- Carries the roll drive along a robot's forearm, from a gear wheel in the elbow housing to a splined end piece at the front.
- Datum: the front face of the wheel's hub. The hub's 60 mm bore runs 60 mm back from it.
- The end piece's 60 mm socket opens 596 mm in front of the datum and is 33 mm deep.
- Both neighbours have keyways for a 5 x 5 x 20 mm key.
- The next drive shaft runs inside this one at another speed. It is pushed through from behind with its own end piece on, 48 mm across.
- The forearm leaves a 100 mm bore outside.
- Torque 69 N m at peak, reversing; up to 1,340 rpm.
- 1,000 a year.

What has to pass through the shaft sizes it, not the torque. The inner shaft's end piece is 48 mm across, and a tube of 60.3 x 5.5 mm has a bore of 49.3 mm. In that tube 69 N m makes only 3 MPa of shear.

It is C45 tube, sawn to 681 mm, so no long bore has to be drilled. It must be ordered cold-drawn, 60.3 to 60.6 mm outside and at least 48.5 mm inside. Drawn to the usual ±0.3 mm, it could come at 60.0 mm, too thin to grind to size. A hot-finished tube's wall may be 12.5% over, and the 47.9 mm bore that this leaves would stop the end piece. Only the ends are finished. They are ground to 60.04 mm, 53 mm long at the wheel and 32 mm at the socket, for a press fit 0.04 mm tight in both neighbours. The middle stays as drawn.

One keyseat at each end backs up the press fit. Each is 3 mm deep and leaves 2.35 mm of wall under it. If the key had to carry everything, it would see 69 / 0.030 = 2.3 kN, about 77 MPa on its side. Both keyseats lie in line and are centred 15 mm from the ends.

The model, in CadQuery:

```python
"""Roll shaft. z runs forward along the forearm from the elbow's axis; the datum, the front face of the wheel's hub, lies at z = 270."""

import cadquery as cq

KEY_5 = (5, 5, 20, 3)  # width, height, length, depth in the shaft
B6816 = (80, 100, 10)
GEARBOX_X = 150
BULKHEAD = (236, 262)
WHEEL_WIDE, WHEEL_STEP = 18, 21
TWIST_X = GEARBOX_X + WHEEL_STEP - WHEEL_WIDE  # rear faces of the wheels
ROLL_X = TWIST_X + 2 * WHEEL_STEP
ROLL_TUBE = (60.3, 5.5, 60, 0.04)  # stock, wall, ground ends, tight in wheel and spline end
ROLL_BEARINGS = (BULKHEAD[0] + 1, BULKHEAD[0] + 1 + B6816[2])
GEARBOX_SEAL_X = ROLL_BEARINGS[1] + B6816[2] + 2
ROLL_HUB_END = GEARBOX_SEAL_X + 11
DRUM_SEAL_X = 900
SOCKET_DEEP, KEY_FROM_END = 32, 15
ROLL_SHAFT = (ROLL_X + 22, ROLL_HUB_END, DRUM_SEAL_X - 34, DRUM_SEAL_X - 34 + SOCKET_DEEP)  # rear end, its seat's end, front seat's start, front end

d, wall, seat, grip = ROLL_TUBE
rear, wheel, socket, front = ROLL_SHAFT
inner, tight = d / 2 - wall, (seat + grip) / 2

shaft = (
    cq.Workplane("XZ")
    .polyline([
        (inner, rear), (tight, rear), (tight, wheel), (d / 2, wheel),
        (d / 2, socket), (tight, socket), (tight, front), (inner, front),
    ])
    .close()
    .revolve(360, (0, 0, 0), (0, 1, 0))
)

width, height, length, in_shaft = KEY_5
keyseats = (
    cq.Workplane("YZ", origin=(seat / 2 - in_shaft, 0, 0))
    .pushPoints([(0, rear + KEY_FROM_END), (0, front - KEY_FROM_END)])
    .slot2D(length, width, 90)
    .extrude(height)
)

result = shaft.cut(keyseats)
```
